A small motor driver board hangs on an upright metal plate with M6 threads. This part carries the board and its cover by a single M6 screw, which must stay within reach of a key when the board is fitted.

Datum: the middle of the board, on the plate's surface.
- Board: 48 mm square, 3.2 mm holes on a 40 mm square, underside 8 mm above the plate.
- Threaded pillars with M3 studs, 6 mm long, pass through the 1.6 mm board into this part. They are undone for service.
- A cover of the board's size lies over it.
- One M6 x 12 button screw in the plate, 38 mm from the board's middle on the line y. Its preload must last.
- Load: 0.1 kg, and about 20 N when plugs are pushed in.
- The plate may be earthed; the board must not touch it.
- Four a year.

The part insulates, carries little and is needed four times a year, so it is printed in PETG, flat on its back and without support.

A 5 mm plate of the board's size has a 22 mm wide tongue that takes the M6 hole out to 38 mm. The cover ends at 24 mm, so a key reaches the screw freely.

Plastic creeps under a tight screw. The hole is therefore 8.8 mm wide and takes a knurled metal sleeve, which carries the preload through the 5 mm straight to the plate.

Four bosses lift the board 3 mm off the foot, clear of its soldered leads. Each has a 4 mm hole, 6.5 mm deep, for a brass M3 insert, because threads cut in PETG wear when the pillars are undone. The 4.4 mm of stud below the board fits in it. The bosses are 7.8 mm across, which just keeps them inside the outline.

A single screw lets the foot turn if it is knocked.

CAD program (build123d, mm):

```python
"""Hanging foot."""

from collections import namedtuple
from build123d import *

DOWN = (0, 0, -1)
STANDING, HANGING = (Align.CENTER, Align.CENTER, Align.MIN), (Align.CENTER, Align.CENTER, Align.MAX)
LEAD_IN = 0.4
PITCH = {1.6: 0.35, 2: 0.4, 2.5: 0.45, 3: 0.5, 6: 1}
LIMITERS = {3: (5, 7), 6: (8.8, 12.5)}
Holes = namedtuple("Holes", "name kind at way d depth blind sink_d sink", defaults=(False, 0, 0))


def grid(xs, ys, zs):
    return [(x, y, z) for x in xs for y in ys for z in zs]


def pair(size, middle=0):
    return (middle - size / 2, middle + size / 2)


DRIVER = 48
DRIVER_R = 2
DRIVER_PITCH = 40
DRIVER_FOOT_T = 5
BOSS_D = 8
BOSS_Z = 8
EAR_D = 22
HANGING_EAR = (0, 38)
POSTS = grid(pair(DRIVER_PITCH), pair(DRIVER_PITCH), [BOSS_Z])


def drill(*groups):
    """Cuts groups of holes into the part being built. A blind thread's core runs on for two pitches."""
    for holes in groups:
        with Locations(*[Plane(at, z_dir=holes.way) for at in holes.at]):
            Cylinder(holes.d / 2, holes.depth, align=STANDING, mode=Mode.SUBTRACT)
            if holes.kind == "tapped" and holes.blind:
                Cylinder((holes.d - PITCH[holes.d]) / 2, holes.depth + 2 * PITCH[holes.d], align=STANDING, mode=Mode.SUBTRACT)
            if holes.sink:
                Cylinder(holes.sink_d / 2, holes.sink, align=STANDING, mode=Mode.SUBTRACT)
            if holes.kind == "bored":
                Cone(holes.d / 2 + LEAD_IN, holes.d / 2, LEAD_IN, align=STANDING, mode=Mode.SUBTRACT)


ear = HANGING_EAR

with BuildPart() as foot:
    with BuildSketch():
        RectangleRounded(DRIVER, DRIVER, DRIVER_R)
        add(SlotArc(Edge.make_line((0, ear[1]) if ear[0] > ear[1] else (ear[0], 0), ear), EAR_D, mode=Mode.PRIVATE) & Rectangle(4 * DRIVER, 4 * DRIVER, mode=Mode.PRIVATE))
        with Locations(ear):
            Circle(LIMITERS[6][0] / 2, mode=Mode.SUBTRACT)
    extrude(amount=DRIVER_FOOT_T)
    with Locations(*POSTS):
        Cylinder(BOSS_D / 2 - 0.1, BOSS_Z - DRIVER_FOOT_T, align=HANGING)
    drill(Holes("Insert holes", "plain", POSTS, DOWN, 4, BOSS_Z - 1.5))

result = foot.part
```
